- The moving half of a clamp that holds four spring-alloy tapes against a fixed bar.
- Datum: its pivot, a 12 mm shoulder screw with 25 mm under the head.
- The fixed bar's face lies 13.5 mm behind the pivot's axis.
- Two rubber pads, 20 × 16 × 4 mm, press on the tapes 36.5 and 69.5 mm along from the pivot, 15 mm above its foot. Shut, they are squeezed by 0.5 mm and carry 680 N each.
- A cam pushes from the front, 97 mm along. Shut, its face lies 2 mm in front of the pivot's axis.
- A spring, 11 mm outside and 12.5 mm long when fitted, opens the clamp 111 mm along. It sits 2 mm deep in the fixed bar.
- Used by hand many times a day, indoors. 100 a year.

The pads sit between pivot and cam, so the cam needs only 743 N to press with 1,360 N. The pivot takes the other 617 N.

Cam and squeezed pads leave 12 mm for the bar's thickness. At the pad nearest the pivot it bends with 617 × 36.5 = 22.5 N m. Over a height of 24.6 mm that is 38 MPa, so aluminium is strong enough. The height leaves 0.2 mm free at top and bottom under the shoulder screw.

A 24 mm hub surrounds the pivot hole with 6 mm of metal and is blended into the bar. The spring drops into a pocket 12 mm wide and 7 mm deep, beyond the cam, where it has the longest lever. The 5 mm behind the pocket stays closed.

It is milled from a block, with the pocket cut from the side. The pads are glued on the plain rear face.

The part in FreeCAD (millimetres):

```python
"""Clamp bar. Swings on a screw at its right end; its two pads press the wrist tapes on the fixed bar.

The pivot's axis stands at x = 53, y = -116, and its foot at z = 0. The bar runs from it toward -x; the fixed bar lies toward +y.
"""

import math
import FreeCAD as App
import Part
from FreeCAD import Vector

LOCK_BAR_Y = -102.5
LOCK_BAR_T = 12
LOCK_BAR_Z = 15
CLAMP_PIVOT = (53, -116)
CLAMP_H = 25
CLAMP_SPRING_X = -58
CLAMP_GAP = 3.5
Y, Z = Vector(0, 1, 0), Vector(0, 0, 1)


def polar(radius, angle, centre=(0, 0)):
    return Vector(centre[0] + radius * math.cos(math.radians(angle)), centre[1] + radius * math.sin(math.radians(angle)), 0)


def line(a, b):
    return Part.LineSegment(a, b).toShape()


def arc(radius, centre, a, b):
    """An arc from angle a to angle b, either way round."""
    return Part.Arc(*[polar(radius, angle, centre) for angle in (a, (a + b) / 2, b)]).toShape()


def seat(d, centre, mouth, end):
    """A fitting bore with a lead-in chamfer."""
    bore = Part.makeCylinder(d / 2, mouth - end, Vector(*centre, end), Z)
    sink = Part.makeCone(d / 2, d / 2 + 0.5, 0.5, Vector(*centre, mouth - 0.5), Z)
    return bore, sink


face = LOCK_BAR_Y - CLAMP_GAP
back = face - LOCK_BAR_T
left = CLAMP_SPRING_X - 9
px, py = CLAMP_PIVOT
boss, corner, blend = 12, 2, 5

# The inside corners between bar and boss are rounded for the cutter.
low = (px - math.sqrt((boss + blend) ** 2 - (back - blend - py) ** 2), back - blend)
high = (px - math.sqrt((boss + blend) ** 2 - (face + blend - py) ** 2), face + blend)
low_angle = math.degrees(math.atan2(py - low[1], px - low[0]))
high_angle = math.degrees(math.atan2(py - high[1], px - high[0]))

profile = Part.Wire([
    line(Vector(left + corner, back, 0), Vector(low[0], back, 0)),
    arc(blend, low, 90, low_angle),
    arc(boss, CLAMP_PIVOT, low_angle - 180, high_angle + 180),
    arc(blend, high, high_angle, -90),
    line(Vector(high[0], face, 0), Vector(left + corner, face, 0)),
    arc(corner, (left + corner, face - corner), 90, 180),
    line(Vector(left, face - corner, 0), Vector(left, back + corner, 0)),
    arc(corner, (left + corner, back + corner), 180, 270),
])
profile.translate(Z * 0.2)
part = Part.Face(profile).extrude(Z * (CLAMP_H - 0.4))

for tool in seat(12.03, CLAMP_PIVOT, CLAMP_H - 0.2, 0):
    part = part.cut(tool)
part = part.cut(Part.makeCylinder(6, 7, Vector(CLAMP_SPRING_X, face, LOCK_BAR_Z), Y * -1))

result = part
Part.show(result)
```
